Design the blade that sweeps the floor of a 100 g spice grinder and throws hard seeds up into the cup, at 28,000 rpm, clockwise from above. Taking the cup's inside floor as z = 0, it sits at z = 4 on a 20 mm flange and is clamped from above by a second blade; a 7.98 mm stem with two flats 6 mm apart passes through it and must drive it through a 0.8 N m jam. The cup's wall has a radius of 53.8 mm with a 7.8 mm corner at the floor, the blade has to go in through a 100.6 mm neck, it should stay at least 2 mm from the cup, and one is needed for each of 20,000 grinders a year.

Hard seeds call for a hard edge and food calls for stainless, so the blade is 420 steel hardened to 52 HRC. It is blanked from 2 mm sheet, broached, hardened, then ground.

It measures 98 x 16 mm. With 2 mm corners it sweeps 98.8 mm, passes the neck with 0.9 mm a side and clears the cup's corner by 2.7 mm. The tips run at 144 m/s.

The double-D hole centres on the round stem with 0.02 mm of play, which limits unbalance; the flats have 0.06 mm and only drive. They lie along the blade, which leaves 9.9 mm of steel beside the hole. A plain bar would carry ρω²L²/2 = 79 MPa, so 128 MPa there, far below the strength of hardened 420.

Each leading edge is ground at 30 degrees from 14 mm outward. A 0.4 mm land stays at the bottom, since a knife edge would chip.

The model, in FreeCAD:

```python
"""Lower blade. Here z = 0 is its underside, 4 mm above the cup's inside floor."""

from math import radians, sqrt, tan
import FreeCAD as App
import Part
from FreeCAD import Vector

BLADE_T = 2
BLADE_W = 16
BLADE_R = 49
BLADE_CORNER = 2
EDGE_FROM, EDGE_LAND, EDGE_ANGLE = 14, 0.4, 30
BLADE_BORE = 8
FLATS = 6
FLATS_PLAY = 0.06


def drive_hole(length):
    """Double-D for the shaft's flats."""
    r = BLADE_BORE / 2
    y = (FLATS + FLATS_PLAY) / 2
    x = sqrt(r**2 - y**2)
    outline = Part.Wire([
        Part.LineSegment(Vector(-x, -y, 0), Vector(x, -y, 0)).toShape(),
        Part.Arc(Vector(x, -y, 0), Vector(r, 0, 0), Vector(x, y, 0)).toShape(),
        Part.LineSegment(Vector(x, y, 0), Vector(-x, y, 0)).toShape(),
        Part.Arc(Vector(-x, y, 0), Vector(-r, 0, 0), Vector(-x, -y, 0)).toShape(),
    ])
    return Part.Face(outline).extrude(Vector(0, 0, length))


def bevel(length):
    """What the wheel takes off a leading edge, from x = EDGE_FROM outward."""
    rise = BLADE_T - EDGE_LAND
    outline = Part.makePolygon([
        Vector(EDGE_FROM, -BLADE_W / 2, EDGE_LAND),
        Vector(EDGE_FROM, rise / tan(radians(EDGE_ANGLE)) - BLADE_W / 2, BLADE_T),
        Vector(EDGE_FROM, -BLADE_W / 2, BLADE_T),
        Vector(EDGE_FROM, -BLADE_W / 2, EDGE_LAND),
    ])
    return Part.Face(outline).extrude(Vector(length, 0, 0))


wedge = bevel(BLADE_R)

blade = Part.makeBox(2 * BLADE_R, BLADE_W, BLADE_T, Vector(-BLADE_R, -BLADE_W / 2, 0))
corners = [e for e in blade.Edges if e.BoundBox.ZLength > BLADE_T / 2 and e.BoundBox.XLength < 0.01 and e.BoundBox.YLength < 0.01]
blade = blade.makeFillet(BLADE_CORNER, corners)
blade = blade.cut(drive_hole(BLADE_T))
blade = blade.cut(wedge)
blade = blade.cut(wedge.rotated(Vector(0, 0, 0), Vector(0, 0, 1), 180))

result = blade
Part.show(result)
```
